- In a pipe clamp, a link ties two arms together so that they close by equal angles. This pin joins one end of the link to an arm.
- Positions from the pin's middle: the link's boss reaches 32 mm each way, is bored 20 H7 and has a 10 mm wall. The arm's two plates lie from 33 to 58 mm, with dry bushes of 20 mm bore.
- The pin stays still in the boss and turns in the bushes, by about 26 degrees.
- It goes in endways through a 23 mm hole in a fixed cheek, whose inner face is 62.5 mm from the middle. The arm swings past that face. The cheek on the other side is as near, and has no such hole.
- Load: 14.2 kN, when a 1,000 kg pipe on two clamps, caught 100 mm off its middle, pulls sideways.
- Wet and dirty; no greasing.
- 400 a year are needed.

The access hole rules out a head, so this is a plain pin. At 116 mm it is flush with the arm's plates and clears the cheek by 4.5 mm.

Half the load, 7.1 kN, goes to each bush. On 20 × 25 mm that is 14 MPa, which suits a dry bush, so the pin needs no grease drilling. Bending between boss and plate is 7.1 kN × 13.5 mm = 96 Nm, about 122 MPa. The bent pin bears on the boss's ends, so the groove between them takes the same moment on 17 mm: about 199 MPa, still far below the steel's yield point. The pin is 42CrMo4 bright bar, turned at the ends and ground to 0.06 mm under 20, since the bushes run on its surface.

One groove, 9 mm wide and 1.5 deep, lies 18 mm from the middle. An M8 screw through the boss's wall is tightened into it and makes the pin turn with the link. Both ends have a 1 mm chamfer to find the bushes.

Each end has an M8 thread, 15 mm deep, for a puller. Without it the pin couldn't be pulled out again: it lies behind the cheek with nothing to grip, and can't be driven out from the other side. The access holes of the two clamps face opposite ways, so both ends have the thread. Its hole ends within the arm's plate, short of where the pin bends most.

Bare 42CrMo4 rusts in the wet, and rust wears out a dry bush's lining. So the pin is first ground to 19.90 mm and hard chromed, with its threads plugged. The last grinding, to 19.94 mm, leaves 0.02 mm of chrome.

CAD program (FreeCAD, mm):

```python
"""Link pin."""

import FreeCAD as App
import Part
from FreeCAD import Vector

M8_D, M8_PITCH = 8, 1.25
M8_CORE = round((M8_D - M8_PITCH) * 20) / 20
PIN_PLAY = 0.06  # comes off every pin
RUN_OUT = 2  # pitches of drilled hole under a blind thread
LINK_BOSS_L = 64
LINK_PIN_D = 20
LINK_SCREW = 14
ARM_T, ARM_GAP = 25, 66
ARM_X = ARM_GAP / 2 + ARM_T
LOCK_GROOVE_W = 9
LOCK_GROOVE_DEPTH = 1.5
PULLER_THREAD_L = 15  # in each end, to pull the pin out through the cheek


def pin_r(d):
    return (d - PIN_PLAY) / 2


def locked_pin(d, half, *screws):
    """A flush pin, with a groove for each screw that holds it."""
    pin = Part.makeCylinder(pin_r(d), 2 * half, Vector(0, 0, -half))
    pin = pin.makeChamfer(1, [e for e in pin.Edges if isinstance(e.Curve, Part.Circle)])
    for z in screws:
        start = Vector(0, 0, z - LOCK_GROOVE_W / 2)
        groove = Part.makeCylinder(d, LOCK_GROOVE_W, start)
        floor = Part.makeCylinder(d / 2 - LOCK_GROOVE_DEPTH, LOCK_GROOVE_W, start)
        pin = pin.cut(groove.cut(floor))
    return pin


# The pin's diameter is that over its hard chrome
pin = locked_pin(LINK_PIN_D, ARM_X, LINK_SCREW - LINK_BOSS_L / 2)

for side in (-1, 1):
    at, way = Vector(0, 0, side * ARM_X), Vector(0, 0, -side)
    pin = pin.cut(Part.makeCylinder(M8_D / 2, PULLER_THREAD_L, at, way))
    pin = pin.cut(Part.makeCylinder(M8_CORE / 2, PULLER_THREAD_L + RUN_OUT * M8_PITCH, at, way))

result = pin
Part.show(result)
```
